A laser scanner looks out through a slot that runs round a delivery robot's base. Four of these parts carry the whole upper body across that slot.

- They stand between two level decks, 60 mm apart face to face: 4 mm aluminium below, 2 mm steel above. Both decks have 6.6 holes for M6 screws.
- They stand at the corners of a rectangle 264 wide and 155 deep.
- Weight above: 45 kg with its load, centred almost over the front two. A person may push the head with 100 N, 610 above the middle between the decks.
- The front two stand 213 from the scanner, and each may hide no more than 4 degrees.
- They pass through 14 mm holes in the slot's ceiling.
- The upper body must lift off for repair.
- 8,000 a year.

Sight sets the upper limit: 4 degrees at 213 mm is 14.9 wide, and the ceiling's holes are 14. A 12 mm post hides 3.2 degrees and passes with 1 mm all round.

It is strong enough. The push gives 100 x 610 / 155 / 2 = 197 N on a post, and the weight about 221 N on a front one. Over the 85 mm² left beside an M6 thread that is 4.9 MPa. The sideways share, 25 N at 30 mm, adds about 5 MPa.

I take bright free-cutting steel bar at its stock diameter, so that only the ends are worked: faced to 60, chamfered 0.5, and tapped M6. The thread is 12 deep in a 16 deep hole, enough for an M6x12 screw through either deck. Both ends are alike. Facing sets the length, and four equal lengths keep the upper body upright. Zinc plating protects the steel.

The model, in CadQuery:

```python
"""Slot post."""

import cadquery as cq

BASE_DECK_Z = 304
BASE_DECK_T = 4
BASE_TOP = BASE_DECK_Z + BASE_DECK_T
SLOT_POST_D = 12
SHEET = 2
TIERS = ((370, 637), (666, 878))  # heights in the robot; only the first counts here: the top face of the deck above the post

POST_TAP, POST_DRILL = 12, 16  # M6 in both ends
d = SLOT_POST_D
length = TIERS[0][0] - SHEET - BASE_TOP

post = cq.Workplane("XY").circle(d / 2).extrude(length).edges("%CIRCLE").chamfer(0.5)
for end in ("<Z", ">Z"):
    post = post.faces(end).workplane().cboreHole(5, 6, POST_TAP, depth=POST_DRILL)

result = post
```
